- Closes the front and the back of the plinth under a laboratory shaker, and comes off when the belt is tensioned. 800 a year, two per machine.
- Datum: the floor, and the middle of the plinth.
- Side rails: outer faces 1,048 mm apart, undersides 72 mm up. Each has M5 threads in its outer face, 270 mm from the middle toward either cover, at heights of 98 and 268 mm.
- Rails and deck end 286 mm from the middle.
- The cabinet's underside is 295 mm up and overhangs, so the cover has to come away horizontally.
- Drain hose, at the front only: 12.7 mm outside, 368 mm left of the middle and 113 mm up. It ends at the cover's outer face, and its plug has a 16 mm flange.
- No load but hands and shaking at up to 7 Hz. Wiped with detergent or 70% ethanol.

Since the cover must come off under an overhanging cabinet, it is a shallow U that slides on from the front, with its screws in the sides. It is cut from 1.52 mm DC01 sheet, bent three times and powder-coated, which needs no dedicated tool for 800 a year.

The returns pass outside the rails with 0.5 mm of play each side. They are 33 mm deep, so the 5.5 mm screw holes, 20 mm behind the face, keep 10 mm to the free edge. The cover is 222 mm high, from the rails' underside to 0.8 mm below the cabinet, so it does not rub there.

A plain flat face is too limp for the shaking. It is free along top and bottom, and held only at its ends, 1.05 m apart. With EI = 13.6 N·m² and 2.65 kg/m, its natural frequency is 3.56 × √(13.6 / 2.65) / 1.05² = 7.3 Hz if the ends are fully clamped, and less with real ends and the holes. The machine shakes at up to 7 Hz, so such a face swings and knocks against the deck's edge, 2.5 mm behind it. The lower edge therefore has a third bend: a flange 15 mm deep, turned inward and reaching 380 mm to either side of the middle. There it passes between the rails' own flanges, which end 389 mm from the middle, and still comes away horizontally. A notch at either end of the flange, 2 mm wide and 4 mm high, keeps the sheet from tearing at the bend.

The flange makes the lower edge some twenty times as stiff, so the upper edge can swing only by twisting the face about it. With GJ = 21 N·m² and an inertia of 0.0436 kg·m² per metre about that edge, plain sheet does so at √(21 / 0.0436) / (2 × 1.05) = 10.5 Hz. The holes lower this a little, and the ends, which are nearly clamped, raise it by more. By estimate the lowest frequency is thus above 10 Hz; the first cover is to be watched through the whole speed range.

A 14 mm hole takes the drain hose, and the plug's flange covers its edge. Front and back share one pattern; the rear cover's drain hole stays unused. The right half carries a flask outline in 5 mm slots among 5.5 mm holes. No hole's centre is nearer than 7.5 mm to a slot's centre line, so at least 2.2 mm of metal stays between them.

The model, in build123d:

```python
"""Plinth cover."""

from build123d import *

SIDES = (-1, 1)
TO_RIGHT = Rot(0, 90, 0)
TO_FRONT = Rot(90, 0, 0)
THIN = 1.52
THIN_R = 2
CLEAR = {3: 3.4, 4: 4.5, 5: 5.5, 6: 6.6, 8: 9}
SEAM = 0.8
BOTTOM = 295
PLINTH_X, PLINTH_Y, PLINTH_Z = (-512, 540), 290, 72
PLINTH_HALF = (PLINTH_X[1] - PLINTH_X[0]) / 2
COVER_RETURN, COVER_SCREWS = 32, [(270, 98), (270, 268)]
PERF_AT, PERF_D, PERF_PITCH, PERF_COUNT = (161, 112), 5.5, (8.25, 9.5), (42, 17)
FLASK_X, FLASK_SLOT = 330, 5
FLASK_LINES = [((-66, 101), (66, 101)), *[((s * 78, 106), (s * 26, 180)) for s in SIDES], *[((s * 25, 194), (s * 25, 272)) for s in SIDES]]
DRAIN_AT, DRAIN_D = (-368, 113), 14
FLANGE, RELIEF = (380, 15), (2, 4)  # on the lower edge: half length and depth; width and height of the notch at either end


def outline(*points):
    with BuildSketch() as shape:
        with BuildLine():
            Polyline(*points, close=True)
        make_face()
    return shape.sketch


def section(points, t, radii):
    """Section of bent sheet. points: corners of its middle line; radii: inside, one for all bends or one each."""
    radii = radii if isinstance(radii, list) else [radii] * (len(points) - 2)
    ways = [(Vector(b) - Vector(a)).normalized() for a, b in zip(points, points[1:])]
    across = [Vector(-w.Y, w.X) * t / 2 for w in ways]
    shifts = [across[0], *[(a + b) / (1 + v.dot(w)) for a, b, v, w in zip(across, across[1:], ways, ways[1:])], across[-1]]
    faces = [[Vector(p) + s * d for p, d in zip(points, shifts)] for s in SIDES]
    with BuildSketch() as shape:
        add(outline(*faces[0], *reversed(faces[1])))
        for k, r in enumerate(radii):
            for s, face in zip(SIDES, faces):
                fillet(shape.vertices().sort_by_distance(face[k + 1])[0], r + t * (s * ways[k].cross(ways[k + 1]).Z < 0))
    return shape.sketch


def staggered(at, pitch, count):
    """Columns of holes, every other one lifted by half a pitch."""
    return [(at[0] + i * pitch[0], at[1] + (j + i % 2 / 2) * pitch[1]) for i in range(count[0]) for j in range(count[1])]


PERFORATION = [p for p in staggered(PERF_AT, PERF_PITCH, PERF_COUNT) if min(Edge.make_line(a, b).distance_to((p[0] - FLASK_X, p[1])) for a, b in FLASK_LINES) > 7.5]

x, y = PLINTH_HALF - THIN / 2, PLINTH_Y - THIN / 2
flange = section([(-y, PLINTH_Z + RELIEF[1]), (-y, PLINTH_Z + THIN / 2), (FLANGE[1] - PLINTH_Y, PLINTH_Z + THIN / 2)], THIN, THIN_R)
with BuildPart() as cover:
    with BuildSketch(Plane.XY.offset(PLINTH_Z)):
        add(section([(-x, COVER_RETURN - y), (-x, -y), (x, -y), (x, COVER_RETURN - y)], THIN, THIN_R))
    extrude(amount=BOTTOM - SEAM - PLINTH_Z)
    with Locations((0, -y, PLINTH_Z)):  # the bend takes the place of this strip, but for a notch at either end
        Box(2 * (FLANGE[0] + RELIEF[0]), 2 * THIN, 2 * RELIEF[1], mode=Mode.SUBTRACT)
    with BuildSketch(Plane.YZ):  # stiffens the face, and passes between the rails' flanges
        add(flange)
    extrude(amount=FLANGE[0], both=True)
    with Locations(*[Pos(0, -y, z) * TO_RIGHT for y, z in COVER_SCREWS]):
        Cylinder(CLEAR[5] / 2, 2 * PLINTH_HALF, mode=Mode.SUBTRACT)
    with BuildSketch(Plane.XZ.offset(y)):
        with Locations(DRAIN_AT):
            Circle(DRAIN_D / 2)
        for a, b in FLASK_LINES:
            with Locations((FLASK_X, 0)):
                SlotCenterPoint(((a[0] + b[0]) / 2, (a[1] + b[1]) / 2), b, FLASK_SLOT)
    extrude(amount=THIN, both=True, mode=Mode.SUBTRACT)
    with Locations(*[Pos(px, -y, z) * TO_FRONT for px, z in PERFORATION]):
        Cylinder(PERF_D / 2, 2 * THIN, mode=Mode.SUBTRACT)

result = cover.part
```
